A pipe valve must show its size, pressure rating, face-to-face series and the torque for its flange bolts for as long as it is in service. Design the carrier for this print.

- It goes in a recess in the valve's painted side, between the two flanges. The recess has a flat floor 27 × 37 mm with corners of 2 mm radius, and is 1 mm deep.
- It must lie wholly on the flat floor and below the surrounding surface, so that tools and hands don't catch it.
- The valve's skin runs from −10 to 110 °C and is often wet with condensation.
- It is fitted last, by hand, to a dry valve.
- 4,000 a year.

Self-adhesive polyester (PET) film, with an acrylic adhesive rated for −10 to 110 °C, suits a wet surface that gets hot, and it goes on by hand without screws or rivets through a pressure wall.

The label is 25 × 35 mm, which leaves 1 mm all round on the 27 × 37 mm floor. A fitter can place it by eye without its edge climbing the recess's side. At 0.2 mm thick it lies well below the rim of the 1 mm recess.

The corners have a 2 mm radius, because square ones lift first. The outline is a plain rounded rectangle that a steel-rule die cuts in one stroke.

CAD program (CadQuery, mm):

```python
"""Label."""

import cadquery as cq

LABEL_W, LABEL_H, LABEL_R, LABEL_T = 25, 35, 2, 0.2

result = (
    cq.Workplane("XY")
    .rect(LABEL_W, LABEL_H)
    .extrude(LABEL_T)
    .edges("|Z")
    .fillet(LABEL_R)
)
```
